In the palm of a robot hand, a short shaft drives the toothed sector that swings a finger sideways. It turns in two greased bronze bushes of 4.055 mm bore, as pressed in, and 3.3 mm length, whose facing ends are 11.3 mm apart. Measured from the front bush's end, the sector lies between 0.5 and 5.7 mm. It has 58 teeth of module 0.5, shifted by −0.3, and its axis is 17.5 mm away.

Behind the sector, the shaft also carries the wheel through which the motor drives it. That wheel has 42 teeth, has a hub up to 5 mm long, and is bored to suit the shaft; it must come off for repair. The peak torque is 1.14 N·m, in both directions. The hand needs four of these, so forty a year.

With 58 teeth at 17.5 mm, this pinion gets 12. So few would be undercut, and a shift of +0.3 avoids that and balances the sector's −0.3. The root circle is then 5.05 mm, too small to bore for a separate shaft of useful size, so the teeth are cut on the shaft itself.

They are 6 mm long and overlap the sector at both ends. The load is 1.14 / 0.003 = 380 N, which bends them at about 380 / (5.2 × 0.5 × 0.3) = 490 MPa. Hence case-hardened 16MnCr5.

The wheel's seat is 5 mm across, just under the tooth roots, so the hob runs out over it freely. Two flats, 4.2 mm apart, carry the torque, and the wheel slips off without a key or glue. The shoulders are 10.9 mm apart, which leaves 0.4 mm of end play. The shaft is turned from both ends, milled, hobbed and hardened, and its 4 mm journals are ground.

The part in build123d (millimetres):

```python
"""Spread pinion. Cut on its shaft, which runs in a bush at each end and carries the spread wheel on two flats.

z = 0 is the front shoulder, 0.2 mm behind the front bush's end when the end play is shared equally; the wheel lies toward +z.
"""

import math
from build123d import *

PIN_D = 4
MODULE = 0.5
BACKLASH = 0.04
PINION_Z = 12
PINION_SHIFT = 0.3
PINION_T = 6
JOURNAL_L = 3.2
HUB_D = 5
HUB_FLATS = 4.2
WHEEL_L = 4.9
LEAD_IN = 0.3
Z = Vector(0, 0, 1)


def belt(*wheels):
    """The face inside a belt laid anticlockwise round circles (x, y, r); r < 0 is a hollow, no r a corner."""
    wheels = [(Vector(w[0], w[1]), w[2] if len(w) > 2 else 0) for w in wheels]
    normals = []
    for (a, ra), (b, rb) in zip(wheels, wheels[1:] + wheels[:1]):
        normals.append((b - a).normalized().rotate(Axis.Z, -math.degrees(math.acos((ra - rb) / (b - a).length))))
    edges = []
    for k, (centre, r) in enumerate(wheels):
        before, after, (ahead, r_ahead) = normals[k - 1], normals[k], wheels[(k + 1) % len(wheels)]
        if r and (before - after).length > 1e-6:
            edges.append(Edge.make_tangent_arc(centre + before * r, before.rotate(Axis.Z, 90), centre + after * r))
        if (ahead + after * r_ahead - centre - after * r).length > 1e-6:
            edges.append(Edge.make_line(centre + after * r, ahead + after * r_ahead))
    return Face(Wire(edges))


def outline(*corners):
    """A polygon of corners (x, y), each rounded if it has a third number."""
    if sum(a[0] * b[1] - a[1] * b[0] for a, b in zip(corners, corners[1:] + corners[:1])) < 0:
        corners = corners[::-1]
    wheels = []
    for k, corner in enumerate(corners):
        here, r = Vector(*corner[:2]), corner[2] if len(corner) > 2 else 0
        back, on = ((Vector(*corners[i % len(corners)][:2]) - here).normalized() for i in (k - 1, k + 1))
        centre = here + (back + on).normalized() * (r / math.sin(math.radians(back.get_angle(on)) / 2)) if r else here
        wheels.append((centre.X, centre.Y, math.copysign(r, on.cross(back).Z)))
    return belt(*wheels)


def upward(sketch, z0, z1, mode=Mode.ADD):
    """Extrudes a plan (x, y) from z0 to z1."""
    extrude(Plane.XY.offset(z0) * sketch, z1 - z0, dir=Z, mode=mode)


def spun(*profile):
    """Revolves a half section (r, z) about the z axis."""
    revolve(Plane.XZ * outline(*profile), Axis.Z)


def teeth(count, shift=0.0):
    """An involute wheel of 20 degrees with a tooth on +x."""
    pitch, angle = MODULE * count / 2, math.radians(20)
    base, tip, root = pitch * math.cos(angle), pitch + MODULE * (1 + shift), pitch - MODULE * (1.25 - shift)
    involute = lambda r: math.tan(math.acos(min(base / r, 1))) - math.acos(min(base / r, 1))
    half = lambda r: (MODULE * (math.pi / 2 + 2 * shift * math.tan(angle)) - BACKLASH) / (2 * pitch) + involute(pitch) - involute(r)
    at = lambda r, a: Vector(r * math.cos(a), r * math.sin(a))
    start, edges = max(base, root), []
    flank = (start, (2 * start + tip) / 3, tip)
    for k in range(count):
        a, step = 2 * math.pi * k / count, 2 * math.pi / count
        for side in (-1, 1):
            edges.append(Edge.make_three_point_arc(*(at(r, a + side * half(r)) for r in flank)))
            if root < base:
                edges.append(Edge.make_line(at(root, a + side * half(base)), at(base, a + side * half(base))))
        edges.append(Edge.make_three_point_arc(at(tip, a - half(tip)), at(tip, a), at(tip, a + half(tip))))
        edges.append(Edge.make_three_point_arc(at(root, a + half(start)), at(root, a + step / 2), at(root, a + step - half(start))))
    face = Face(Wire(edges))
    return face if face.normal_at().Z > 0 else -face


def double_flatted(play=0.0):
    """Section of the spread wheel's seat; the flats look along x."""
    r, flat = (HUB_D + play) / 2, (HUB_FLATS + play) / 2
    edge = math.sqrt(r * r - flat * flat)
    ends = [Edge.make_three_point_arc((s * flat, s * edge), (0, s * r), (-s * flat, s * edge)) for s in (-1, 1)]
    return Face(Wire([*ends, *(Edge.make_line((s * flat, -s * edge), (s * flat, s * edge)) for s in (-1, 1))]))


def journal(start, way):
    """A 4 mm end of a spread shaft, from its shoulder along z."""
    r, end = PIN_D / 2, start + way * JOURNAL_L
    spun((0, start), (r, start), (r, end - way * LEAD_IN), (r - LEAD_IN, end), (0, end))


with BuildPart() as part:
    upward(teeth(PINION_Z, PINION_SHIFT), 0, PINION_T)
    upward(double_flatted(), PINION_T, PINION_T + WHEEL_L)
    journal(0, -1)
    journal(PINION_T + WHEEL_L, 1)

result = part.part
```
